- Lower wall of the middle boom of a demolition machine. With two sides and a top it must resist twisting of up to 4 kNm, when the tool is swung against an obstacle.
- Datum: the boom's rear pivot; x forward, y up. The front pivot is at x 1,235.
- The sides' inner faces are 116 mm apart. Sides and top are 6 mm thick.
- The top's underside falls from (86, 44) to (1,172, 32).
- The first boom's head turns round the rear pivot. On its front side it reaches up to 95 mm from the pivot.
- Two stop bars, 25 mm square, cross from side to side. Their centres are at (75, 37) and (106, −17), and the lower one stands on its edge.
- Cylinder eyes of 33 mm radius sit at (210, −45) and (425, −82).
- The next boom, folded, comes up to a line from (1,095, −41) to (1,200, 31).
- Works outdoors, in rain and dust; 150 a year.

Twisting is carried well only by a closed box, so this wall has to shut the ends too. I fold both ends up to the top from one 6 mm S355 plate, laser-cut and 116 mm wide. The box is smallest near x 560, about 122 × 44 mm between wall centres. There 4 kNm makes 4,000,000 / (2 × 122 × 44 × 6) = 62 MPa.

The rear lip stands upright at x 112, clear of the turning head, and its bend passes the lower stop bar by about 9 mm. From there the wall runs at y −5, because the first cylinder eye reaches up to −12. Between x 560 and 700 it steps down to −35 for a deeper box.

An upright lip at the front end of the top would have its foot in the folded boom's way. The front lip therefore slants at 40° from x 1,095 and clears that boom by about 5 mm. An 8 mm hole in it vents the box, and drains it when the boom points about 40° down, so that the lip lies level. With the boom level, water can stand 36 mm deep below the hole. For work in rain that is a miss: the wall needs a second 8 mm hole, not drawn yet, through the middle of its floor at x 1,065. That is on its lowest stretch, and 18 mm clear of the front bend. The twisting makes 4,000,000 / (2 × 122 × 68 × 6) = 40 MPa there, and even four times that at the hole's edge is well under the 355 MPa at which S355 yields. Until the hole is there, the boom must be lowered to that 40° after rain or washing, and held until the water has run out.

The model, in CadQuery:

```python
"""Boom 2 belly."""

import math
import cadquery as cq


def polar(length, angle):
    """A point of a plane mechanism, as x + yj."""
    return complex(length * math.cos(math.radians(angle)), length * math.sin(math.radians(angle)))


def xy(p):
    return p.real, p.imag


WIDE_IN = 58
FLANGE_T = 6
WEEP_D = 8
WEEP_AT = 62
BELLY_HEEL, HEEL_LIP, BELLY_TOE, TOE_LIP, TOE_ANGLE = 112 - 5j, 48.5, 1095 - 35j, 97, 40  # the front lip slants clear of boom 3 when that is folded
BOOM2_BELLY = [xy(BELLY_HEEL + polar(HEEL_LIP, 90)), xy(BELLY_HEEL), (560, -5), (700, -35), xy(BELLY_TOE), xy(BELLY_TOE + polar(TOE_LIP, TOE_ANGLE))]


def round_corners(body, corners, r):
    """Fillets the upright edges that stand on the given corners."""
    def on_corner(e):
        c = e.Center()
        return any(math.dist((c.x, c.y), p) < 0.01 for p in corners)

    return body.edges("|Z").filter(on_corner).fillet(r)


def folded(line, t, half_width):
    """A bent sheet, t thick, that lies to the left of a line."""
    r = 2.5 * t if t >= 5 else 1.5 * t
    points = [complex(*p) for p in line]
    ways = [(q - p) / abs(q - p) for p, q in zip(points, points[1:])]
    left, inside, outside = [], [], []
    for p, a, b in zip(points, ways[:1] + ways, ways + ways[-1:]):
        turn = math.atan2((b / a).imag, (b / a).real)
        q = p + 1j * (a + b) / abs(a + b) * t / math.cos(turn / 2)
        left.append(xy(q))
        if a != b:
            inside.append(xy(q if turn > 0 else p))
            outside.append(xy(p if turn > 0 else q))
    sheet = cq.Workplane("XY").polyline(line + left[::-1]).close().extrude(half_width, both=True)
    # the inside of each bend first, so that the outer round never breaks through the sheet
    sheet = round_corners(sheet, inside, r)
    return round_corners(sheet, outside, r + t)


belly = folded(BOOM2_BELLY, FLANGE_T, WIDE_IN)

weep_plane = cq.Plane(
    origin=(*xy(BELLY_TOE + polar(WEEP_AT, TOE_ANGLE)), 0),
    xDir=(0, 0, 1),
    normal=(*xy(polar(1, TOE_ANGLE + 90)), 0),
)
weep = cq.Workplane(weep_plane).circle(WEEP_D / 2).extrude(2 * FLANGE_T, both=True)

result = belly.cut(weep)
```
